Please design a pipette's fixed core, which carries its stops, lock and ejector pivot. Sizes in mm; heights from the support posts' tops, y rearward from the plunger axis.

- Posts: x ±10.1, 1.8 screws; Ø1.2 pegs, 2.4 tall, at (±10.8, 2.5); 0.4 spring strip on top.
- Dial gear: teeth to 1.9, Ø10 hub to 4.9.
- Gear axle: Ø1.2 at y 8.4, top at 3.8.
- Volume screw: M7x0.8; its Ø8.5 collar rises from 6.7 to a stop at 23.4.
- Stop sleeve: Ø12.6 head; Ø9.3 foot, bored 7.3, lands at 29.8. Spring, Ø9.8 to 11.6, stands at 24.8.
- Calibration screw: M14x0.8, lower end at 37.
- Lock slider: 8.1x1.3 tail, inner face at y −8.3; from there a pawl 6.4 wide, its top at 4, reaches in to y −6.5. Both lift 5.1 to come out. Its Ø3.3 spring, at y −10, pushes up at 31.5.
- Ejector lever: Ø2 pin at y 9.7, height 52, in a 3.2 gap.
- Ejector rods: Ø2 at (±8.5, −5.2); springs stand at 4.
- Housing, at heights 2 to 4: bore 25.4 wide, back to y 13.6; front wall's inner face at radius 11.8, with rails 11.2 apart forward of y −7.2.

Loads: 50 N on the sleeve's stop, 40 N up on the pin. Steam, 121 °C. 60,000 yearly.

Both stops that set the dose hang on this piece, so it must keep its shape in steam. PPS-GF40 does. It is injection moulded: both threads have a lead of 0.8 mm, so one core unscrews from the two together and nothing is tapped.

The M7 thread is 6.4 mm long, and its upper 5 mm stands free as a chimney. The sleeve's spring sits in the pocket round it, so nut and spring share the same height. The nut's underside stops the volume screw. The chimney's top stops the sleeve, at 50 N / 26 mm² = 1.9 MPa.

A flange at 2 mm clears the gear's teeth by 0.1 mm. Feet reach down from it to clamp the spring strip on the posts. A 10.1 mm bore guides the gear's hub.

In front, a pad and a slot guide the lock's tail, and a cup holds its spring. Behind the barrel a spine rises to the lever's pin, 2.8 mm thick at its top. Beside the hole it carries 40 / (2.8 x 2.55) = 5.6 MPa.

CAD program (build123d, mm):

```python
"""Frame. The posts' tops, from which the brief counts heights, lie at z = 179 here."""

from math import radians, tan
from build123d import *

BASE = (Align.CENTER, Align.CENTER, Align.MIN)
DRAFT = 0.6
PLAY = 0.1
GATE_FLAT = 0.5  # a flat on the flange's back keeps the gate mark off the housing's bore
LEAD = 0.8
TURNS = 18
SPARE = 0.5
FOOT_Z = 142
FRONT_R, FRONT_LEAN, PANEL_WALL = 13, 0.01, 1.6
RAIL_IN = 5.6
RAIL_Y = -7.2
POST_Z = 179
FLANGE_Z = 181
DECK_Z = 183
NUT_TOP_Z, POCKET_Z, BARREL_Z, BARREL_TOP_Z = 208.8, 203.8, 214.5, 222.5
TUBE_R = 8.25
JOURNAL_D = 10.1
JOURNAL_L = 3
LUG_W = 2.8
FLANGE_D = 24.8
FLANGE_Y = 0.9
POST_X = 10.1
FOOT_D = 3.6
PEG_X, PEG_Y, PEG_D, PEG_H = 10.8, 2.5, 1.2, 2.4  # pegs locate the click spring and the frame
CLEAR_D = 2
VOLUME_D = 7
COLLAR_H = 1.5
UPPER_STOP_Z = 200.5
NUT_Z, LOW_STOP_Z = UPPER_STOP_Z + COLLAR_H + SPARE * LEAD, UPPER_STOP_Z - (TURNS + SPARE) * LEAD
SLEEVE_R = 6.3
CAL_D = 14
AXLE_Y = 8.4
AXLE_D = 1.2
AXLE_Z = 148
AXLE_L = 34.8
CLICK_T = 0.4
SLIDER_Y = -8.3
PAWL_W = 6.4
PAWL_Y = -6.4
TAIL_W, TAIL_Y, TAIL_LIFT = 8.1, -9.6, 5.1  # the tail runs in the frame, and is lifted to come out
LOCK_SPRING_Y = -10
LEDGE_Z = 210.5
LEDGE_T = 1.8
CUP_W = 3.6
CUP_H = 7
PIVOT_Y = 9.7
PIVOT_Z = 231
PIN_L = 18
LUG_EYE_D = 2.05
PUSH_X = 8.5
PUSH_Y = -5.2
PUSH_D = 2


def both(x, y=0, z=0):
    return Locations((x, y, z), (-x, y, z))


def turned(*outline, mode=Mode.ADD):
    """Revolves an outline of (radius, height) corners about Z."""
    with BuildSketch(Plane.XZ) as section:
        Polygon(*outline, align=None)
    revolve(section.sketch, Axis.Z, mode=mode)


def post(d, z0, z1, mode=Mode.ADD, draft=DRAFT):
    """A round of diameter d at z0 that narrows toward z1."""
    radii = (d / 2, d / 2 - abs(z1 - z0) * tan(radians(draft)))[::1 if z1 > z0 else -1]
    with Locations((0, 0, min(z0, z1))):
        if draft:
            Cone(*radii, abs(z1 - z0), align=BASE, mode=mode)
        else:
            Cylinder(d / 2, abs(z1 - z0), align=BASE, mode=mode)


def block(width, y0, y1, z0, z1, mode=Mode.ADD):
    with Locations((0, (y0 + y1) / 2, z0)):
        Box(width, abs(y1 - y0), z1 - z0, align=BASE, mode=mode)


def front_r(z):
    return FRONT_R + FRONT_LEAN * (z - FOOT_Z)


foot_z, pad_y = POST_Z + CLICK_T, SLIDER_Y + PLAY / 2
with BuildPart() as frame:
    with Locations((0, FLANGE_Y)):
        post(FLANGE_D, FLANGE_Z, DECK_Z, draft=0)
    block(30, FLANGE_Y + FLANGE_D / 2 - GATE_FLAT, 15, FLANGE_Z, DECK_Z, Mode.SUBTRACT)
    block(30, -15, RAIL_Y + PLAY, FLANGE_Z, DECK_Z, Mode.SUBTRACT)
    with BuildSketch(Plane.XY.offset(FLANGE_Z)):  # yoke round the lock's tail
        Circle(front_r(FLANGE_Z) - PANEL_WALL - PLAY)
        Rectangle(2 * RAIL_IN - 0.3, 15, align=(Align.CENTER, Align.MAX), mode=Mode.INTERSECT)
    extrude(amount=DECK_Z - FLANGE_Z)
    with BuildSketch(Plane.XY.offset(foot_z)):
        with both(POST_X):
            Circle(FOOT_D / 2)
        with both(PEG_X, PEG_Y):
            Circle(PEG_D / 2 + 0.8)
    extrude(amount=FLANGE_Z - foot_z)
    post(2 * TUBE_R, FLANGE_Z, BARREL_TOP_Z)
    block(TAIL_W, pad_y, -6, DECK_Z, LEDGE_Z + LEDGE_T)  # the lock slides on this pad
    block(CUP_W + 1.6, LOCK_SPRING_Y - 1.65, pad_y, LEDGE_Z - CUP_H, LEDGE_Z + LEDGE_T)  # seat and guide of its spring
    block(CUP_W, -15, pad_y, LEDGE_Z - CUP_H, LEDGE_Z, Mode.SUBTRACT)
    with BuildSketch(Plane.XY.offset(PIVOT_Z + 2.2)), Locations((0, PIVOT_Y - 0.1)):  # spine, up to the pivot
        Rectangle(LUG_W, 4.6)
    extrude(amount=DECK_Z - PIVOT_Z - 2.2, taper=-DRAFT)
    turned((0, FLANGE_Z), (JOURNAL_D / 2, FLANGE_Z), (JOURNAL_D / 2, FLANGE_Z + JOURNAL_L), (4.85, LOW_STOP_Z), (4.68, NUT_Z),
           (VOLUME_D / 2, NUT_Z), (VOLUME_D / 2, NUT_TOP_Z), (4.64, NUT_TOP_Z), (4.7, POCKET_Z), (SLEEVE_R + 0.05, POCKET_Z),
           (SLEEVE_R + 0.16, BARREL_Z), (CAL_D / 2, BARREL_Z), (CAL_D / 2, BARREL_TOP_Z), (0, BARREL_TOP_Z), mode=Mode.SUBTRACT)
    block(TAIL_W + PLAY, TAIL_Y - PLAY / 2, pad_y, FLANGE_Z, DECK_Z, Mode.SUBTRACT)
    block(PAWL_W + PLAY, SLIDER_Y, PAWL_Y, FLANGE_Z, DECK_Z + TAIL_LIFT + PLAY, Mode.SUBTRACT)
    with both(POST_X):
        post(CLEAR_D, POST_Z, DECK_Z, Mode.SUBTRACT, 0)
    with both(PEG_X, PEG_Y):
        post(PEG_D + PLAY, POST_Z, POST_Z + PEG_H + 0.3, Mode.SUBTRACT, 0)
    with both(PUSH_X, PUSH_Y):
        post(PUSH_D + 2 * PLAY, FLANGE_Z, DECK_Z, Mode.SUBTRACT, 0)
    with Locations((0, AXLE_Y)):
        post(AXLE_D, FLANGE_Z, AXLE_Z + AXLE_L + 0.2, Mode.SUBTRACT, 0)
        post(AXLE_D + 0.6, FLANGE_Z, FLANGE_Z + 0.6, Mode.SUBTRACT, 30)
    with Locations((0, PIVOT_Y, PIVOT_Z)):
        Cylinder(LUG_EYE_D / 2, PIN_L, rotation=(0, 90, 0), mode=Mode.SUBTRACT)

result = frame.part
```
